All outside connections of a surgical robot arm meet at one plate on its base: 200 plates a year.

It has to carry four bought items, all of sealed types, each with a round thread, a flange in front and a nut behind:
- power inlet, M16, flange 19 mm
- network socket, M12, flange 15 mm
- stop-button socket, M12, flange 15 mm
- brake release button, M12, collar 16 mm, its cap sunk 1.5 mm below the collar's rim

Nuts are as wide across flats as the thread plus 3 mm.

The base offers a flat upright face, 86 mm wide over side edges rounded by 5 mm, and about 68 mm high. Near its middle is a window, 60 × 40 mm. A rubber cord lies in a groove round the window, its outer edge 3.25 mm from the window's edge. Four M3 threads sit at the corners of a 68 × 44 mm rectangle, outside the cord.

Plugs are pushed in by hand. The face is wiped with disinfectant and must keep out splashes.

A flat plate with round holes needs nothing more than laser cutting: 2 mm sheet of 5052-H32.

It measures 76 × 52 mm with 4 mm corners, enough to cover the cord and reach past the four 3.4 mm screw holes. These lie outside the cord, so they need no seals of their own.

The three sockets stand in a row 8 mm below the middle, at x = -19, 1 and 20 mm. That leaves 3 mm between the flanges of inlet and network socket and 4 mm between the two M12 sockets. All the nuts stay inside the window, the inlet's only just: with a corner to the side it clears the edge by 0.03 mm, less than the play of the holes. So inlet and nut are turned together until a flat faces the side, which leaves 1.5 mm.

The release button sits above the row, 10 mm above the middle at x = -9. Its collar is still only 3.1 mm from the inlet's flange, so a hand on the power plug can touch it. What guards it is its sunk cap, which takes a fingertip to press.

Each socket hole is 0.3 mm larger than its thread: 16.3 mm for the inlet and 12.3 mm for the others.

The part in FreeCAD (millimetres):

```python
"""Panel. Its back lies on z = 0 and +Z points out of the base; +Y points down, and +X to the left as one faces it."""

import FreeCAD as App
import Part
from FreeCAD import Vector

CLEARANCE = {2.5: 2.9, 3: 3.4, 4: 4.5, 5: 5.5, 6: 6.6, 8: 9}
PANEL = (76, 52, 2)
PANEL_CORNER = 4
PANEL_SCREWS = (68, 44)
SOCKETS = {"Power inlet": (-19, 8, 16), "Network socket": (1, 8, 12), "Stop socket": (20, 8, 12), "Release button": (-9, -10, 12)}  # x, drop, thread
PANEL_HOLES = [Vector(x * PANEL_SCREWS[0] / 2, y * PANEL_SCREWS[1] / 2, 0) for x in (-1, 1) for y in (-1, 1)]


def panel_holes():
    return [*((at, CLEARANCE[3]) for at in PANEL_HOLES), *((Vector(x, y, 0), d + 0.3) for x, y, d in SOCKETS.values())]


def make_panel():
    length, width, thickness = PANEL
    panel = Part.makeBox(length, width, thickness, Vector(-length / 2, -width / 2, 0))
    corners = [e for e in panel.Edges if e.BoundBox.ZLength > thickness / 2]
    panel = panel.makeFillet(PANEL_CORNER, corners)
    holes = [Part.makeCylinder(d / 2, thickness + 2, at - Vector(0, 0, 1)) for at, d in panel_holes()]
    return panel.cut(holes)


result = make_panel()
Part.show(result)
```
